Needed at 2,000 a year: the threaded core of a hand knob that latches a lathe steady rest. Moulded resin will surround it, with a hub 19 mm across and 11.5 mm high under a 30 mm rim, 23 mm high in all; from the hub's face an M8 x 1.25 bolt enters 10 mm, and the core must pass 3 N m of hand torque and 1.9 kN of pull into the resin without letting any into its thread.

Resin threads would wear with daily latching, so the thread is in metal. Brass turns and taps quickly from bar and doesn't rust in coolant.

The outside is 11 mm, which leaves 1.5 mm beside the M8 thread and 4 mm of resin in the hub. It is knurled to carry the torque. A waist, 10 mm across and 2 mm wide, starts 8 mm up and keys the core lengthwise; 1 mm of wall remains there. Over the whole 18.5 mm length the pull is only about 3 MPa of shear at the surface.

The thread is 12.5 mm deep for a bolt that enters 10, and the drill goes on to 15 mm for the tap's lead. The last 3.5 mm stay solid, so resin can't come in from above, and 4.5 mm of resin covers the end.

The model, in build123d:

```python
"""Knob insert."""

from build123d import *

LATCH_D = 8
LATCH_PITCH = 1.25
CORE_D = 11
CORE_L = 18.5
WAIST_D = 10
WAIST_W = 2
WAIST_AT = 8
INSERT_TAP, INSERT_DRILL = 12.5, 15
UP = (Align.CENTER, Align.CENTER, Align.MIN)
CUT = Mode.SUBTRACT


def knob_core():
    """The waisted stub that a knob is moulded over; its knurl is rolled on the lathe but drawn smooth."""
    with BuildPart() as core:
        Cylinder(CORE_D / 2, CORE_L, align=UP)
        with BuildSketch(Plane.XY.offset(WAIST_AT)):
            Circle(CORE_D)
            Circle(WAIST_D / 2, mode=CUT)
        extrude(amount=WAIST_W, mode=CUT)
    return core.part


with BuildPart() as insert:
    add(knob_core())
    Cylinder(LATCH_D / 2, INSERT_TAP, align=UP, mode=CUT)
    Cylinder((LATCH_D - LATCH_PITCH) / 2, INSERT_DRILL, align=UP, mode=CUT)

result = insert.part
```
